A gearbox sits on the end of a wheel shaft in an overhead pallet carrier. One M10 socket screw in the shaft's end holds it there, and this part spreads the screw's pull onto the gearbox.

- Gearbox side: the end of a hollow steel shaft, 25 mm bore and 45 mm outside.
- The wheel shaft ends 1 mm inside that bore, with an M10 thread 22 mm deep on its axis.
- Screw: M10 x 25, head 16 mm wide.
- Clamping force: about 25 kN, held for years without retightening.
- It turns with the shaft and must not reach beyond the hollow shaft's rim.
- Yearly need: 120.

The screw's head presses near the middle while the hollow shaft supports the part outside 25 mm, so it works as a small plate in bending. At 6 mm thick, 25 kN over a 5.5 mm lever gives 25 × 5.5 / 2π = 22 N m on each side of the hole, and about 250 MPa. That is more than mild steel's yield of 235 MPa, so I use C45.

The diameter is 40 mm: well over the 25 mm bore, yet inside the 45 mm rim. The hole is 11 mm, the normal clearance for M10. Of the 25 mm screw, 6 mm lies in the disc and 1 mm in the gap, which leaves 18 mm in the thread, short of its bottom.

Facing and drilling from bright bar makes both faces parallel, so the head seats flat. Edges have 0.5 mm chamfers.

The part in OpenSCAD (millimetres):

```openscad
// End disc.

$fn = 96;

end_disc = [40, 6];
lead_in = 1;
clear_m10 = 11;
eps = 0.01;

d = end_disc[0];
bore = clear_m10;
length = end_disc[1];
c = lead_in / 2;

module chamfered_disc(d, length, c) {
    cylinder(d1 = d - 2 * c, d2 = d, h = c);
    translate([0, 0, c])
        cylinder(d = d, h = length - 2 * c);
    translate([0, 0, length - c])
        cylinder(d1 = d, d2 = d - 2 * c, h = c);
}

// Countersunk mouth of the bore, opening upwards from z = 0
module bore_chamfer(d, c) {
    translate([0, 0, -c])
        cylinder(d1 = d, d2 = d + 2 * (c + eps), h = c + eps);
}

difference() {
    chamfered_disc(d, length, c);
    translate([0, 0, -eps])
        cylinder(d = bore, h = length + 2 * eps);
    translate([0, 0, length])
        bore_chamfer(bore, c);
    mirror([0, 0, 1])
        bore_chamfer(bore, c);
}
```
